The tiller of a hand-pumped stacker has a stem between its pivot bracket and its hand loop. The release control runs inside it. Heights run along the stem from the pivot axis; sideways positions are from the stem's middle.

- Bracket: two plates, inner faces 50 mm apart, which hold the stem up to 150 mm. Keep clear below 80 mm.
- Loop: 20 mm tube, crossing at 745 mm; its ends meet the stem's sides at about 539 mm.
- Hand force: 400 N fore and aft at the loop.
- Control lever: 5 mm thick, 18 mm high, on an axis that runs fore and aft at 698 mm, 3 mm to the right. Its bushes are 12 mm in diameter. It comes out on the left and must be stopped at 22.5° above and below level.
- A ball plunger, M12, acts on the lever from the right. It screws into a hexagon weld nut, DIN 929 M12, on the outside of the stem.
- A 4 mm pin joins lever and pull rod inside, 13.2 mm to the left at 691.3 mm when the lever is at its lower stop. It is fitted after both, from behind.
- 2,000 a year.

The stem is both a lever and a housing, so a rectangular tube suits it: 50 x 30 x 2 mm, S355. The 50 mm side fits the bracket. Where the bracket ends, the moment is 400 N x 595 mm = 238 N m; with a modulus of about 2.9 cm³ that is 82 MPa.

The tube is sawn to 660 mm, from 85 to 745 mm. Its top is coped to a 20 mm half round, so the loop lies in a saddle for welding. All openings for the control are near the top, where the moment is small:
- a 12 mm hole through front and back for the lever's bushes;
- a 6 x 45.4 mm slot on the left, whose ends stop the lever at both angles;
- a 15 mm hole on the right, which centres the weld nut by its 14.8 mm collar; 13 mm would clear the plunger, but is 1.8 mm too small for the collar, and the nut wouldn't sit flat;
- a 5 mm hole in the back wall, through which the pull rod's pin is driven.

Powder coat goes on after welding. The 12 mm holes and the weld nut's thread are plugged for it, as the coat would keep the bushes and the plunger out.

CAD program (FreeCAD, mm):

```python
"""Tiller stem. The origin is level with the pivot."""

from math import cos, radians, sin, sqrt, tan
import FreeCAD as App
import Part
from FreeCAD import Vector

STEM_W = 50
STEM_D = 30
STEM_WALL = 2
STEM_FOOT = 85
STEM_TOP = 745
LOOP_D = 20
LEVER_Y, LEVER_Z, LEVER_T, LEVER_ROOT = 3, STEM_TOP - 47, 5, 18
LEVER_BUSH_D = 12
LEVER_SWING = 45
GATE_R = LEVER_T / 2 + 0.5
GATE_H = 2 * (LEVER_Y + STEM_W / 2) * tan(radians(LEVER_SWING / 2)) + LEVER_ROOT / cos(radians(LEVER_SWING / 2)) + 2 * (GATE_R - sqrt(GATE_R**2 - LEVER_T**2 / 4))
DETENT_HOLE_D = 15  # for the weld nut's collar, 14.8
PULL_ARM = 17.5
PULL_PIN_D = 4
PULL_STROKE = 2 * PULL_ARM * sin(radians(LEVER_SWING / 2))
PULL_Y, PULL_Z = LEVER_Y - PULL_ARM * cos(radians(LEVER_SWING / 2)), LEVER_Z - PULL_STROKE / 2


def bore(d, at, way, depth):
    """A hole from a place along a direction."""
    return Part.makeCylinder(d / 2, depth, Vector(*at), Vector(*way))


def round_bar(w, h, r, length):
    bar = Part.makeBox(w, h, length, Vector(-w / 2, -h / 2, 0))
    upright = [e for e in bar.Edges if abs(e.Vertexes[0].Z - e.Vertexes[1].Z) > length / 2]
    return bar.makeFillet(r, upright)


def box_tube(w, h, wall, length):
    outer = round_bar(w, h, 2 * wall, length)
    inner = round_bar(w - 2 * wall, h - 2 * wall, wall, length)
    return outer.cut(inner)


def gate():
    """The slot whose ends stop the control lever."""
    r, s = GATE_R, GATE_H / 2 - GATE_R
    a, b = Vector(r, 0, LEVER_Z - s), Vector(r, 0, LEVER_Z + s)
    c, d = Vector(-r, 0, LEVER_Z + s), Vector(-r, 0, LEVER_Z - s)
    return Part.Face(Part.Wire([
        Part.LineSegment(a, b).toShape(),
        Part.Arc(b, Vector(0, 0, LEVER_Z + s + r), c).toShape(),
        Part.LineSegment(c, d).toShape(),
        Part.Arc(d, Vector(0, 0, LEVER_Z - s - r), a).toShape(),
    ]))


stem = box_tube(STEM_D, STEM_W, STEM_WALL, STEM_TOP - STEM_FOOT)
stem.translate(Vector(0, 0, STEM_FOOT))
result = (
    stem
    .cut(bore(LOOP_D, (0, -STEM_W / 2, STEM_TOP), (0, 1, 0), STEM_W))  # saddle for the loop
    .cut(bore(LEVER_BUSH_D, (-STEM_D / 2, LEVER_Y, LEVER_Z), (1, 0, 0), STEM_D))
    .cut(bore(PULL_PIN_D + 1, (STEM_D / 2, PULL_Y, PULL_Z), (-1, 0, 0), STEM_WALL))  # the pull rod's pin is driven in here
    .cut(bore(DETENT_HOLE_D, (0, STEM_W / 2, LEVER_Z), (0, -1, 0), STEM_WALL))
    .cut(gate().extrude(Vector(0, -STEM_W, 0)))
    .removeSplitter()
)
Part.show(result)
```
